It carries a fuse link endwise into a switch. Heights are from the link's axis, depths from the case's nose.
- Link: 15.3 x 36 mm, collar 15.9, head cap 14, toe 10. Home, its head is 14.3 deep; open, the toe clears the nose. Reversed links are refused.
- A copper contact is moulded in: plate 17.2 x 10 x 1.5 mm at the link's head, blade 11 below.
- Tunnel: 19.4 wide from -6.2 to +6; 15.8 wide from -13 to +9.2. Deeper than 4.4 the sides open to 21.4. Below -10.9 the nose is open to 21.4 too, for the lever's drum. End wall 60.4 deep.
- A roof ledge, 1.5 deep and 9.2 up, holds it against 27 N; a thumb frees it.
- The lever's rim, inside radius 7.3, turns about a point 20 below and 2.8 deep. It must lock the drawer, 6.1 to 10.7 mm either side of centre.
- A window of 7.6 mm shows the link's head.
- A separate front, 1.4 mm thick, carries the knob. It is welded on and clamps the window's flange; its keys, 6.4 high, reach 2 mm into the side walls.
- Flame-retardant; 100,000 a year.

Bed, catch, stops and lock are all plastic shapes, so I mould them as one piece in PA6-GF30 V0, round the copper contact, which ends up fast and needs no fixing.

Lugs at the rear spread to 21 mm and meet the 19.4 mm tunnel after 52.5 mm of travel. The toe is then 2.2 mm outside the nose. The back wall has an 11 mm slot, which passes the toe but not the head cap.

Nibs in the side walls stand 0.3 mm into the link's path on each side and keep it in its bed. Scallops let finger and thumb grip it.

The catch is a tongue 0.9 mm thick and 10.6 wide. Its 0.8 mm barb bites 0.6 mm behind the ledge. Below, two hooks of 7 mm radius lie 0.3 mm inside the lever's rim. A sight tube holds the window and walls off the live plate.

CAD program (build123d, mm):

```python
"""Drawer. z = 0 is the link's axis; y = 0 lies 63.3 mm behind the case's nose, which is toward -y.
FUSE_Z, BLADE_Z and PIVOT_Z are heights from the case's lower end."""

from build123d import *

DRAFT = 0.6
PLAY = 0.2
WALL = 1.7
INSIDE = 10.7
RIB = 1.3
BLADE_Z = 43
BLADE_T = 1.5
BLADE_W = 13
BLADE_L = 8.5
PIVOT_Y = -60.5
PIVOT_Z = 34
DRUM_R = 8.8
PIVOT_R = 2.5
DRUM_WALL = 1.5
LINK_D = 2
LINK_LEG = 5
LINK_X = LINK_LEG + 0.1
FUSE_Z, FUSE_FOOT, FUSE_L, FUSE_D = 54, -13, 36, 15.3
FUSE_HEAD = FUSE_FOOT - FUSE_L
COLLAR_D = 15.9
TOE_L = 4
SEAT_Y = -2.9
DRAWER_FRONT = -61.8
OVERPUSH = 0.5
LUG_L = 3
DRAWER_END = SEAT_Y - OVERPUSH
SIDE_HALF, SIDE_IN, SIDE_LOW, SIDE_TOP = 9.5, 8.3, -6, 5.8
BOX_HALF, BOX_LOW, BOX_TOP, FOOT_SLOT = 7.7, -7.8, 9, 11
BOX_END, BULKHEAD, FOOT_WALL, LEAD_IN = FUSE_HEAD - 0.3, FUSE_HEAD - BLADE_T - 1.2, FUSE_FOOT - TOE_L + 1, 0.7
NIB_Y, NIB_Z, NIB_D, NIB_L = -25, 3, 1.9, 4
PINCH_Y, PINCH_R, PINCH_LOW = -38, 9, -2.5
CATCH_T = 0.9
CATCH_HALF = 5.3
CATCH_ROOT = -50.7
CATCH_TIP = -65.5
BARB = 0.8
BARB_L = 6
CATCH_GAP = 1.2
CHAMBER_W, PLATE_W, PLATE_H, PLATE_HOLE, KEY_H, KEY_L = 12.6, 17.2, 10, 5, 6.4, 2
WINDOW_D = 7.6
FLANGE_T = 1
HOOK_IN, HOOK_OUT, HOOK_LOW, HOOK_R, HOOK_ROOT = LINK_X + LINK_D / 2 + 0.5, INSIDE - 2 * PLAY, PIVOT_R + 0.3, DRUM_R - DRUM_WALL - 0.3, 1.5
KEEL_IN, KEEL_LOW = 5, 6.7
BLADE_PATH = [(-BLADE_T / 2, PLATE_H / 2), (-BLADE_T / 2, BLADE_Z - FUSE_Z), (BLADE_L, BLADE_Z - FUSE_Z)]
CORNER_R = 0.6
CUT = Mode.SUBTRACT


def span(u0, u1, v0, v1, mode=Mode.ADD):
    """A rectangle by its four sides."""
    with Locations(((u0 + u1) / 2, (v0 + v1) / 2)):
        Rectangle(abs(u1 - u0), abs(v1 - v0), mode=mode)


def band(width, v0, v1, at=0, mode=Mode.ADD):
    """An upright rectangle by its width and ends."""
    span(at - width / 2, at + width / 2, v0, v1, mode)


def discs(places, d, mode=Mode.ADD):
    with Locations(*places):
        Circle(d / 2, mode=mode)


def rod(d, y0, y1, z=0, mode=Mode.ADD):
    """A cylinder from front to back."""
    with Locations((0, (y0 + y1) / 2, z)):
        Cylinder(d / 2, y1 - y0, rotation=(90, 0, 0), mode=mode)


def strip_section(middle, thickness, bend):
    """Sheet bent along the corners of its middle line."""
    with BuildSketch() as section:
        with BuildLine():
            FilletPolyline(*middle, radius=bend + thickness / 2)
        trace(line_width=thickness)
    return section.sketch


def bent_strip(middle, thickness, bend, width, plane=Plane.YZ):
    extrude(plane * strip_section(middle, thickness, bend), width / 2, both=True)


def round_corners(piece, thickness):
    """Rounds the corners of a stamped outline."""
    fillet([e for e in piece.edges().filter_by(GeomType.LINE) if abs(e.length - thickness) < 1e-4], CORNER_R)


def make_head_contact():
    """A plate on the fuse's head, and the blade under the fuse."""
    with BuildPart() as contact:
        bent_strip(BLADE_PATH, BLADE_T, BLADE_T, BLADE_W)
        with BuildSketch(Plane.XZ):
            Rectangle(PLATE_W, PLATE_H)
        extrude(amount=BLADE_T)
        rod(PLATE_HOLE, -BLADE_T, 0, mode=CUT)
        round_corners(contact, BLADE_T)
    return contact.part


def drawer_cradle():
    """The open bed of the fuse, wider at its collar; the slot behind it takes the toe, but neither the head cap nor a finger."""
    with BuildPart() as cradle:
        for d, y in ((FUSE_D, BOX_END), (COLLAR_D, NIB_Y + NIB_L / 2 + 1)):
            r = d / 2 + PLAY
            with BuildSketch(Plane.XZ.offset(-y)):
                Circle(r)
                Polygon((-r, 0), (r, 0), (r + 0.1, BOX_TOP), (-r - 0.1, BOX_TOP), align=None)
            extrude(amount=y - FOOT_WALL)
        with BuildSketch(Plane.XZ.offset(1 - FOOT_WALL)), Locations((0, -FOOT_SLOT / 2 - PLAY)):
            Polygon((-FOOT_SLOT / 2, 0), (FOOT_SLOT / 2, 0), (FOOT_SLOT / 2 + PLAY, 20), (-FOOT_SLOT / 2 - PLAY, 20), align=None)
        extrude(amount=FOOT_WALL - 1)
        with BuildSketch(Plane.YZ):  # lead-in
            Polygon((FOOT_WALL, SIDE_TOP), (FOOT_WALL + LEAD_IN, BOX_TOP), (FOOT_WALL, BOX_TOP), align=None)
        extrude(amount=BOX_HALF, both=True)
        with BuildSketch(Plane.YZ):  # finger and thumb pinch the fuse through the side walls
            discs([(PINCH_Y, PINCH_LOW + PINCH_R)], 2 * PINCH_R)
        extrude(amount=INSIDE, both=True)
    return cradle.part


def drawer_coring():
    """Thins the side walls behind the back wall."""
    with BuildPart() as coring:
        with BuildSketch(Plane.XY.offset(BOX_TOP)):
            band(2 * BOX_HALF, FOOT_WALL + WALL + PLAY, DRAWER_END - WALL)
        extrude(amount=SIDE_LOW + RIB - BOX_TOP, taper=DRAFT)
    return coring.part


def nib_window():
    """A gap in the bed, where the side walls give."""
    with BuildPart() as window:
        with BuildSketch(Plane.XY.offset(NIB_Z)), Locations((0, NIB_Y)):
            Rectangle(2 * SIDE_IN, NIB_L + 2)
        extrude(amount=BOX_LOW - NIB_Z - 1, taper=-DRAFT)
    return window.part


def drawer_chamber():
    """The room that keeps the live head contact away from the knob, round a sight tube whose end holds the window."""
    front = Plane.XZ.offset(-DRAWER_FRONT)
    with BuildPart() as chamber:
        with BuildSketch(front):
            Circle(FUSE_D / 2 + 2 * PLAY)
            band(CHAMBER_W, 0, BOX_TOP - CATCH_T)
            band(2 * KEEL_IN, PIVOT_Z + HOOK_LOW - FUSE_Z, 0)
        extrude(amount=DRAWER_FRONT - BULKHEAD, taper=DRAFT)
        with BuildSketch(front):  # gap under the catch
            band(CHAMBER_W, BOX_TOP - CATCH_T - CATCH_GAP, BOX_TOP - CATCH_T)
        extrude(amount=DRAWER_FRONT - CATCH_ROOT, taper=DRAFT)
        with BuildSketch(front):  # slots for the front's keys
            Rectangle(2 * SIDE_HALF + 1, KEY_H + PLAY)
        extrude(amount=-KEY_L - PLAY)
        with BuildSketch(Plane.XZ.offset(-BULKHEAD)):
            Circle(WINDOW_D / 2)
        extrude(amount=BULKHEAD - DRAWER_FRONT - FLANGE_T, taper=DRAFT, mode=CUT)
        with BuildSketch(front):
            Circle(PLATE_HOLE / 2 + PLAY)
        extrude(amount=DRAWER_FRONT - FUSE_HEAD + BLADE_T, taper=DRAFT)
        rod(PLATE_HOLE, BULKHEAD, FUSE_HEAD)
    return chamber.part


def drawer_hooks():
    """Heights from the lever's pivot. Home, the hooks lie inside the drum's rim, which turns over them and locks the drawer."""
    with BuildPart() as hooks:
        with BuildSketch(Plane.YZ.offset(HOOK_IN)):
            discs([(PIVOT_Y, 0)], 2 * HOOK_R)
            span(PIVOT_Y - DRUM_R, PIVOT_Y, HOOK_LOW, DRUM_R, Mode.INTERSECT)
            Polygon((PIVOT_Y, HOOK_LOW), (BULKHEAD - 3, HOOK_LOW), (BULKHEAD, HOOK_LOW + 2), (BULKHEAD, DRUM_R), (PIVOT_Y + HOOK_ROOT, DRUM_R),
                    (PIVOT_Y + HOOK_ROOT, HOOK_R), (PIVOT_Y, HOOK_R), align=None)
        extrude(amount=HOOK_OUT - HOOK_IN)
        with BuildSketch(Plane.XY.offset(DRUM_R)):
            span(HOOK_IN, HOOK_OUT, PIVOT_Y - DRUM_R, BULKHEAD)
        extrude(amount=-DRUM_R, taper=DRAFT, mode=Mode.INTERSECT)
        mirror(about=Plane.YZ)
    return hooks.part


parting, start = Plane.XY.offset(NIB_Z), DRAWER_FRONT - 1
with BuildPart() as drawer:
    for half, y0, y1, z in (
        (SIDE_HALF, start, DRAWER_END, SIDE_TOP), (SIDE_HALF, start, DRAWER_END, SIDE_LOW),  # side walls
        (BOX_HALF, start, DRAWER_END, BOX_LOW),  # floor
        (BOX_HALF, start, BOX_END, BOX_TOP), (BOX_HALF, FOOT_WALL, FOOT_WALL + WALL, BOX_TOP),  # front box and back wall
    ):
        with BuildSketch(parting):
            band(2 * half, y0, y1)
        extrude(amount=z - NIB_Z, taper=DRAFT)
    chamfer(drawer.edges().filter_by(Axis.X).sort_by_distance((0, BOX_END, BOX_TOP))[0], LEAD_IN)
    with BuildSketch(Plane.XY.offset(BOX_LOW)):  # keels that carry the hooks
        band(2 * (BOX_HALF - PLAY), PIVOT_Y + HOOK_ROOT, BULKHEAD)
    extrude(amount=PIVOT_Z + KEEL_LOW - FUSE_Z - BOX_LOW, taper=DRAFT)
    split(bisect_by=Plane.XZ.offset(-DRAWER_FRONT), keep=Keep.BOTTOM)
    add(Pos(Z=PIVOT_Z - FUSE_Z) * drawer_hooks())
    for hollow in (drawer_chamber(), drawer_cradle(), drawer_coring(), nib_window(), Pos(Y=FUSE_HEAD) * make_head_contact()):
        add(hollow, mode=CUT)
    with BuildSketch():  # the floor is open over the blade
        band(BLADE_W + 2 * PLAY, BOX_END, FUSE_HEAD + BLADE_L + 1)
        band(FOOT_SLOT, BOX_END, FOOT_WALL)
    extrude(amount=BOX_LOW, mode=CUT)
    with BuildSketch(Plane.XY.offset(BOX_TOP)):  # slits free the catch
        band(CHAMBER_W + 0.1, DRAWER_FRONT, CATCH_ROOT)
        band(2 * CATCH_HALF, DRAWER_FRONT, CATCH_ROOT, mode=CUT)
    extrude(amount=-CATCH_T - 0.4, mode=CUT)
    with BuildSketch(Plane.YZ):  # thumb tab and barb
        span(CATCH_TIP, DRAWER_FRONT, BOX_TOP - CATCH_T, BOX_TOP)
        with Locations((DRAWER_FRONT, BOX_TOP)):
            Polygon((0, 0), (BARB_L, 0), (0.7, BARB), (0, BARB), align=None)
    extrude(amount=CATCH_HALF, both=True)
    with BuildSketch(parting):  # stop lugs
        for s in (1, -1):
            span(s * (SIDE_HALF - 0.5), s * (INSIDE - PLAY), DRAWER_END - LUG_L, DRAWER_END - PLAY)
    extrude(amount=2, both=True)
    with BuildSketch(Plane.XZ.offset(-NIB_Y)):  # nibs that keep the fuse in its bed
        discs([(SIDE_IN, NIB_Z), (-SIDE_IN, NIB_Z)], NIB_D)
    extrude(amount=NIB_L / 2, both=True)

result = drawer.part
```
